Two long members form the sides of the load tray on a bin-carrying robot. This note is for one of them; both are the same.

Measured from its front end, four cross members butt against its inner face, centred at 20, 238, 602 and 788 mm. The outer two finish flush with its ends, at 0 and 808 mm. They are 40 mm square aluminium profile with an M8 thread, 22 mm deep, in each end. The ones at 238 and 602 mm stand on the robot's posts.

A sheet plate lies on top and a sheet skirt lies flat against the outer face. Both need M5 threads at several points along the length, and we may want to move them. The worst load is someone sitting on the tray's tail: 530 N down on the rear end. It should be light. 200 a year.

Threads wherever they are wanted, on two faces, point to slotted profile: nuts slide along the groove, and nothing has to be drilled for plate or skirt. I take the 40 x 40 mm section with 8 mm grooves in 6063-T6, which lines up with the cross members. It is sawn to 808 mm.

The tail load bends it at the rear post member: 530 × 206 = 109 N m. The section's modulus there is about 5,200 mm³, so it sees 21 MPa. A heavier section would only add mass.

The joints are M8 screws from the outer face into the ends of the cross members. The skirt has to lie flat over them, so the heads sit in 14 mm counterbores. These are 13 mm deep, just past the 12.2 mm groove, so each head bears on the solid core and not on the groove's thin lips.

The model, in CadQuery:

```python
"""Tray rail, along X about its middle: the front end is at x = -404, the outer face at z = 20.
FRAME_Y and CROSS_Y are measured rearward from the robot's drive axle."""

import cadquery as cq

PROFILE, GROOVE, GROOVE_LIP, GROOVE_WIDE, GROOVE_DEEP, GROOVE_FLOOR, CORE = 40, 8, 4.5, 20, 12.2, 12, 6.8  # 40 x 40 profile, groove 8
CORNER_VOID, COUNTERBORE, COUNTERBORE_DEEP = 6, 14, 13
FRAME_Y = (-420, 388)
BEARER_Y = 182
CROSS_Y = (FRAME_Y[0] + PROFILE / 2, FRAME_Y[1] - PROFILE / 2, -BEARER_Y, BEARER_Y)
CLEAR = {3: 3.4, 4: 4.5, 5: 5.5, 6: 6.6, 8: 9}


def profile_bar(length):
    half, neck = PROFILE / 2, PROFILE / 2 - GROOVE_DEEP + (GROOVE_WIDE - GROOVE_FLOOR) / 2
    groove = [(half + 1, GROOVE / 2), (half - GROOVE_LIP, GROOVE / 2), (half - GROOVE_LIP, GROOVE_WIDE / 2), (neck, GROOVE_WIDE / 2), (half - GROOVE_DEEP, GROOVE_FLOOR / 2)]
    end = cq.Workplane("YZ", origin=(-length / 2, 0, 0))

    bar = end.rect(PROFILE, PROFILE).extrude(length).edges("|X").fillet(4)
    slot = end.polyline(groove + [(x, -y) for x, y in groove[::-1]]).close().extrude(length)
    for angle in (0, 90, 180, 270):
        bar = bar.cut(slot.rotate((0, 0, 0), (1, 0, 0), angle))
    voids = (
        end.rarray(PROFILE - CORNER_VOID - 4, PROFILE - CORNER_VOID - 4, 2, 2)
        .rect(CORNER_VOID, CORNER_VOID)
        .extrude(length)
        .edges("|X")
        .fillet(1.5)
    )
    core = end.circle(CORE / 2).extrude(length)
    return bar.cut(voids).cut(core)


RAIL_L = FRAME_Y[1] - FRAME_Y[0]
FRAME_MID = sum(FRAME_Y) / 2
RAIL_BOLTS = [y - FRAME_MID for y in CROSS_Y]

result = (
    profile_bar(RAIL_L)
    .copyWorkplane(cq.Workplane("XY", origin=(0, 0, PROFILE / 2)))
    .pushPoints([(x, 0) for x in RAIL_BOLTS])
    .cboreHole(CLEAR[8], COUNTERBORE, COUNTERBORE_DEEP)
)
```
